A hole in the side of an aluminium motor plate lets a hex key reach a clamp screw. Between motor changes it must be closed against dust and splashing water, by hand and without a fastener that could get lost inside.

Measured inward from the floor of a counterbore, 12 mm in diameter and 1 mm deep, the hole is 8 mm in diameter and at least 5 mm long. From 2 to 4 mm down it has a groove 9.4 mm in diameter. Beyond the hole a clamp spins, so nothing may stick out there. Outside, nothing should stand above the surface. A notch beside the counterbore lets a screwdriver in under anything wider than 10 mm.

There is no load but vibration and the odd oily splash. We fit one to each gearbox, 3,000 a year.

Nitrile rubber seals, withstands oil and can be squeezed past its own catch, so one moulded piece does everything.

The sleeve is 8.3 mm in diameter in the 8 mm hole, and this 0.3 mm of grip makes the seal. A 9 mm barb, 2.2 to 2.8 mm under the head, springs out into the groove. Below it the sleeve tapers to 7.7 mm, which starts the plug in the hole. At 4 mm long it stays inside the hole, clear of the clamp.

The head is 11 mm across and 1 mm thick: it lies flush in the counterbore and overhangs the notch by 0.5 mm, enough to lever under.

The sleeve is hollow, with walls of about 1 mm like the head. This lets the barb fold inward, both in the hole and when it strips from the mould. For that the mould's core must be out of the hollow first: between core and neck there is only 1 mm for the 1.35 mm of rubber at the barb. So the tool has three plates, parted under the head and at the sleeve's open end. The plate with the core is drawn off first, then the plug is pushed out of the middle plate, head first.

The part in FreeCAD (millimetres):

```python
"""Access plug. The sleeve seals in the key hole and the barb catches in its groove; z = 0 under the head."""

import FreeCAD as App
import Part
from FreeCAD import Vector

ACCESS_D = 8
PLUG_HEAD_D = 11
PLUG_WALL = 1
PLUG_L = 4
PLUG_GRIP = 0.3
BARB_D = 9
BARB_Z = 2.2

sleeve = ACCESS_D + PLUG_GRIP
hollow = sleeve - 2 * PLUG_WALL

profile = Part.makePolygon([
    Vector(0, 0, 0),
    Vector(hollow / 2, 0, 0),
    Vector(hollow / 2, 0, -PLUG_L),
    Vector((ACCESS_D - PLUG_GRIP) / 2, 0, -PLUG_L),
    Vector(BARB_D / 2, 0, -BARB_Z - 0.6),
    Vector(BARB_D / 2, 0, -BARB_Z - 0.3),
    Vector(sleeve / 2, 0, -BARB_Z),
    Vector(sleeve / 2, 0, 0),
    Vector(PLUG_HEAD_D / 2, 0, 0),
    Vector(PLUG_HEAD_D / 2, 0, PLUG_WALL - 0.3),
    Vector(PLUG_HEAD_D / 2 - 0.3, 0, PLUG_WALL),
    Vector(0, 0, PLUG_WALL),
    Vector(0, 0, 0),
])
plug = Part.Face(profile).revolve(Vector(0, 0, 0), Vector(0, 0, 1), 360)

result = plug
Part.show(result)
```
